- Insulating wall between two supply lugs of opposite polarity, 600 V. It also steadies their copper buses.
- Datum: x right from the wall's mid-plane, y up from the buses' centre line, z from the steel back wall.
- One bus, 38 x 5 mm, passes through to the left with its back at z = 22. The other, also 38 x 5 mm, comes from the right with its back at z = 47, and ends at x = 0.5.
- The left lug starts at x = -38.5 and reaches z = 71.5. The right one starts at x = 9.5 and reaches z = 96.5. Both span y = -53 to 19.
- A 1.5 mm steel bracket lies on the back wall, with upright ends at y = 65.5 to 67 and -71 to -69.5. Each end has a 5.3 mm wide slot from z = 6.8. The upper slot closes at 27.2; the lower is open to the front.
- An M5 screw at x = 9.5, y = -55 clamps barrier and bracket to the wall. Another at x = -9.5, y = 56 holds the bracket's upper end.
- The buses run warm. 15,000 a year.

The wall touches warm copper and must stay stiff, so I press it from glass-filled polyester sheet compound. It is 5 mm thick, 130 mm high, and reaches z = 82, 10.5 mm beyond the top of the left lug. The right lug stands 14.5 mm further out than the wall, but over the wall's edge it is still about 49 mm through air from lug to lug.

The through bus gets a slot of 38.6 x 6 mm. The other bus ends here, so it gets a blind pocket inside a raised rim. The bus enters it by 8 mm, and 2.5 mm of solid wall remains toward the opposite pole.

A tab at the upper end hooks through the bracket's closed slot. The plate stops 4.5 mm short of the bracket's lower end, so it can go in low and slide up about 3.5 mm to hook. One screw through a foot then holds it.

Rim, pocket and foot all face right, so the mould opens straight across the thickness. The foot's screw slot crosses that direction. I leave its end open, so the mould can form it without a side core.

The part in CadQuery (millimetres):

```python
"""Barrier. Carries both buses; its upper tab hooks into the bracket, and its foot is screwed down with it."""

import math

import cadquery as cq

SHEET = 1.5
DRAFT = 1
EAR_H = 7
PLAY = 0.3
BAR_T = 5
BUS_W = 38
LINE_STUDS = [(-138.5, 22), (-54.5, 47)]  # x from the middle of the steel box (not used here), and the height of the bus's back
BARRIER_T = 5
BARRIER_H = 130
BARRIER_FRONT = 82
BRACKET_ENDS = (-71, 67)
BRACKET_W = 29
BARRIER_TAB = (7, 27)
BRACKET_SCREWS, BUS_POCKET = [(-9.5, 56), (9.5, -55)], 8.5


def area(y0, y1, z0, z1, x=0):
    """A rectangle between these limits, drawn in y-z at x."""
    return (
        cq.Workplane("YZ", origin=(x, 0, 0))
        .center((y0 + y1) / 2, (z0 + z1) / 2)
        .rect(y1 - y0, z1 - z0)
    )


x, y = BRACKET_SCREWS[1]
slot_w, slot_h = BUS_W + 2 * PLAY, BAR_T + 1
left, crossover = [(-slot_w / 2, slot_w / 2, z, z + slot_h) for _, z in LINE_STUDS]

barrier = (
    area(-BARRIER_H / 2, BARRIER_H / 2, SHEET, BARRIER_FRONT)
    .extrude(BARRIER_T / 2, both=True)
    .edges("|X")
    .fillet(3)
)
tab = (
    area(BRACKET_ENDS[0] - 1, BRACKET_ENDS[1] + 1.5, *BARRIER_TAB)
    .extrude(BARRIER_T / 2, both=True)
    .edges("|X")
    .fillet(1)
)
barrier = barrier.union(tab).cut(area(*left).extrude(BARRIER_T, both=True))

# a blind pocket takes the end of the crossover bus
barrier = barrier.union(area(*crossover).offset2D(3).extrude(BUS_POCKET, taper=DRAFT))
flare = 2 * BUS_POCKET * math.tan(math.radians(DRAFT))
pocket = (
    area(*crossover)
    .workplane(offset=BUS_POCKET)
    .rect(slot_w + flare, slot_h + flare)
    .loft(ruled=True)
)
barrier = barrier.cut(pocket)

# foot
foot = area(y - 9, y + 9, SHEET, EAR_H, x=BARRIER_T / 2).extrude(
    BRACKET_W / 2 + 1 - BARRIER_T / 2, taper=DRAFT / 2
)
screw_slot = (
    cq.Workplane("XY")
    .polyline([(x - 2.75, y - 2.75), (x + 10, y - 3), (x + 10, y + 3), (x - 2.75, y + 2.75)])
    .close()
    .extrude(EAR_H)
    .edges("|Z")
    .fillet(2.5)
)
barrier = barrier.union(foot).cut(screw_slot)

result = barrier
```
